Everything the gearhead drives is bolted to this piece, which turns in a crossed roller bearing. Datum: the output face, z = 0, rising inward.

- Customer: eight M6 screws on 32 mm, 9 mm deep, first at 22.5°; 14 mm centring bore.
- Lip seal: 45 mm shaft size, z = 1.5 to 5.5.
- Rollers: thirty, 5 mm in diameter and 4.9 mm long, crossed, centres on 48.5 mm at z = 9.8.
- Flexspline: boss 32 mm across and 3 mm thick, seated at z = 12.5. Eight M5 × 12 screws on 24 mm, first at 0°, and four 2 × 8 mm pins on 20 mm, first at 22.5°, come through it and a 2 mm clamp plate. Its flexing diaphragm begins at z = 15.1.
- A 13.98 mm spigot on the clamp plate enters the bore from inside as far as z = 8.

Load: 52 N m torque and 80 N m tilting moment. 3,000 a year.

A flange bolted to a separate inner ring would cost length and add a joint. I cut the raceway straight into the flange. The material follows from the raceway: 100Cr6, turned, with vee and seal track hardened and ground and the threads left soft. The worst roller presses with 4 × 80 / (30 × 0.02425) × √2 = 620 N.

The vee's root lies on 41.4 mm, which leaves 1.7 mm outside the M6 threads. These stand at 22.5° between the M5 threads, with about 1.2 mm of steel between the two rings. All are blind, so the bore is the only way through, and the clamp plate's spigot fills that.

The M5 threads are 8 mm deep for screws that reach 7 mm, and the pins enter 3 mm. A 33 mm recess, 1.7 mm deep, takes the boss. The back ends at z = 14.2, 0.9 mm clear of the diaphragm. The seal runs on 45 mm, with a sloped edge in front that leads its lip on.

The part in FreeCAD (millimetres):

```python
"""Output flange 50."""

import math
import FreeCAD as App
import Part
from FreeCAD import Vector

EDGE = 0.3  # edge break and lead-in
PITCH = {3: 0.5, 4: 0.7, 5: 0.8, 6: 1.0, 10: 1.5}  # ISO coarse threads
DRILL_POINT = 140
ROLLER_GAP = 1  # between the lands of the two races
PRELOAD = 0.004  # each bearing is measured, and filled with the grade of roller that is this much too thick for it
RELIEF = 1  # width of the groove in the root of a raceway
PIN = 2

# The boss of the cup flexspline
boss_d = 32
boss_t = 3
screws = 8
circle = 24
pin_circle = 20

# A cross roller bearing
pitch_d = 48.5
race_z = 9.8
roller = 5
reach = (roller - PRELOAD) / math.sqrt(2)  # from the middle of a roller to the root of either raceway

# A cup unit; z runs from the output face toward the motor.
SEAL_WIDTH = 4
BOSS_SCREW, BOSS_SCREW_LENGTH = 5, 12
BOSS_PIN_LENGTH = 8
CLAMP_T = 2
face_d = 42
track_d = 45  # under the seal's lip
seal_z = 1.5
centre_bore = 14
output = (8, 6, 32, 9)  # count, thread, circle, depth
boss_z = 12.5
inner_back = 14.2


class Holes:
    """A ring of like blind holes. They start on the face at z and run `depth` along z (negative: toward -z)."""

    def __init__(self, count, circle, phase, d, z, depth, kind="plain", mouth=EDGE):
        self.count = count
        self.circle = circle
        self.phase = phase
        self.d = d
        self.z = z
        self.depth = depth
        self.kind = kind  # or tapped
        self.mouth = mouth

    @property
    def angles(self):
        return [self.phase + 360 * k / self.count for k in range(self.count)]

    @property
    def core(self):
        return self.d - PITCH[self.d] if self.kind == "tapped" else self.d

    @property
    def drilled(self):
        """Depth of the drill's full diameter: a blind tap or pin needs room under its tip."""
        return abs(self.depth) + (1.6 * PITCH[self.d] if self.kind == "tapped" else 1)


def half_section(*corners):
    """The half section of a turned piece, from its corners: diameter, z and perhaps the size of a chamfer."""
    at = [Vector(c[0] / 2, 0, c[1]) for c in corners]
    points = []
    for i, c in enumerate(corners):
        if len(c) == 3:
            for neighbour in (at[i - 1], at[(i + 1) % len(at)]):
                points.append(at[i] + (neighbour - at[i]).normalize() * c[2])
        else:
            points.append(at[i])
    return Part.Face(Part.makePolygon(points + [points[0]]))


def turned(section):
    """The solid of a half section, with its faces outward."""
    solid = section.revolve(Vector(0, 0, 0), Vector(0, 0, 1), 360)
    if solid.Volume < 0:
        solid.reverse()
    return solid


def point_length(d):
    return d / 2 / math.tan(math.radians(DRILL_POINT / 2))


def hole_section(h):
    """Half section of one hole, from its mouth at z = 0; a thread is drawn at its major diameter."""
    depth, way = abs(h.depth), math.copysign(1, h.depth)
    corners = [(0, 0), (h.d + 2 * h.mouth, 0), (h.d, h.mouth)]
    if h.kind == "tapped":
        corners += [(h.d, depth), (h.core, depth)]
    corners += [(h.core, h.drilled), (0, h.drilled + point_length(h.core))]
    return half_section(*[(d, way * z) for d, z in corners])


def drill(part, *rings):
    """Cuts rings of holes into the part."""
    for h in rings:
        hole = turned(hole_section(h)).translated(Vector(h.circle / 2, 0, h.z))
        part = part.cut([hole.rotated(Vector(0, 0, 0), Vector(0, 0, 1), a) for a in h.angles])
    return part


def raceway():
    """Corners of the inner race's 90 degree raceway with its relief, in rising z."""
    land, flank = ROLLER_GAP / 2, reach - RELIEF / 2
    steps = ((land, reach - land), (flank, RELIEF / 2), (reach, RELIEF / 2))
    side = [(pitch_d - 2 * rise, half) for rise, half in steps]
    return [(d, race_z - half) for d, half in side] + [(d, race_z + half) for d, half in reversed(side)]


land, step = pitch_d - ROLLER_GAP, seal_z + SEAL_WIDTH + 0.3
output_flange_profile = [
    (centre_bore, 0, EDGE), (face_d, 0), (face_d + 1, 0.5), (track_d - 1, 0.5), (track_d, 1.5),
    (track_d, step), (land, step, EDGE), *raceway(), (land, inner_back, EDGE),
    (boss_d + 1, inner_back, EDGE), (boss_d + 1, boss_z), (centre_bore, boss_z, EDGE)]

count, thread, output_circle, depth = output
screw_reach = BOSS_SCREW_LENGTH - CLAMP_T - boss_t + 1
output_threads = Holes(count, output_circle, 180 / count, thread, 0, depth, "tapped")
boss_screw_threads = Holes(screws, circle, 0, BOSS_SCREW, boss_z, -screw_reach, "tapped", mouth=0.2)
pin_holes = Holes(screws // 2, pin_circle, 180 / screws, PIN, boss_z, boss_t - BOSS_PIN_LENGTH + 2, mouth=0.2)

part = turned(half_section(*output_flange_profile))
part = drill(part, output_threads, boss_screw_threads, pin_holes)

result = part
Part.show(result)
```
